- Front tie of the sprung frame that carries a camera head on a buggy. Two long springs and a nose bracket hang on it.
- Datum: centreline and ground; all in mm.
- It closes the front edges of two upright plates, each 10 thick and centred 157 from the centreline, with M5 threads at heights 211 and 229.
- Spring anchors with M5 studs, 7.5 long, screw into its rear at ±105, height 234. Each pulls rearward with up to 360 N when the head drops fully.
- The nose bracket bolts to its front with M6 at ±40, height 226.
- A cover below reaches height 197 out to ±113. Moving links come within 5 of its rear face near the side plates.
- Rain; 40 needed a year.

Both springs pull it backward between its end supports: 360 N × 52 mm = 18.7 N m along the whole middle. I mill it from 6061 plate, 8 thick and 324 long, so the ends cover the side plates. Pockets 5 deep from the rear leave a 3 mm front skin with full-depth edges 6 high. This section sees about 115 MPa, well under yield.

Ribs 16 wide stay at full thickness where the M6 and M5 threads are, so each thread has 8 mm of metal. The lower edge is at 205 over the cover, which leaves 8 of air. It drops to 200 near the ends, giving 48 of height at the side plates. Screws in 5.5 holes pull it against the plates' front edges. Only the anchors stand out from its rear, clear of the moving links. It is anodised against rain.

The part in CadQuery (millimetres):

```python
"""Cross member."""

import cadquery as cq

PLATE_T = 10
TUB_X = 138
RAIL_T = 14
CHEEK_X = TUB_X + RAIL_T
CROSS_T = 8
CROSS_LOW = 200
CROSS_TOP = 248
CROSS_SCREWS = (211, 229)
NOSE_X = 40
NOSE_Z = 226
SPRING_X = 105
SPRING_Z = 234
CLEAR = {2.5: 2.9, 3: 3.4, 4: 4.5, 5: 5.5, 6: 6.6, 10: 11}


def both(half):
    """A symmetric outline from its right half."""
    return [*half, *[(-x, z) for x, z in half[::-1]]]


end = CHEEK_X + PLATE_T
part = (
    cq.Workplane("XZ")
    .polyline(both([(112, CROSS_LOW + 5), (122, CROSS_LOW), (end, CROSS_LOW), (end, CROSS_TOP)]))
    .close()
    .extrude(CROSS_T)
)
part = (
    part.edges("|Y")
    .edges(cq.selectors.BoxSelector((-123, -CROSS_T - 1, CROSS_LOW - 1), (123, 1, CROSS_LOW + 6)))
    .fillet(6)
)
part = part.edges("|Y and (<X or >X)").fillet(3)
part = part.faces("<Y or >Y").edges().chamfer(1)

low, top = CROSS_LOW + 11, CROSS_TOP - 6
for x0, x1 in ((2, NOSE_X - 8), (NOSE_X + 8, SPRING_X - 8), (SPRING_X + 8, CHEEK_X - 4)):
    x, z = (x0 + x1) / 2, (low + top) / 2
    pockets = (
        cq.Workplane("XZ")
        .pushPoints([(x, z), (-x, z)])
        .rect(x1 - x0, top - low)
        .extrude(5)
        .edges("|Y")
        .fillet(6)
    )
    part = part.cut(pockets)

screw_x = end - PLATE_T / 2
for d, points in (
    (6, [(NOSE_X, NOSE_Z)]),
    (5, [(SPRING_X, SPRING_Z)]),  # spring anchor
    (CLEAR[5], [(screw_x, z) for z in CROSS_SCREWS]),
):
    part = (
        part.copyWorkplane(cq.Workplane("XZ"))
        .pushPoints(both(points))
        .circle(d / 2)
        .cutBlind(CROSS_T)
    )

result = part
```
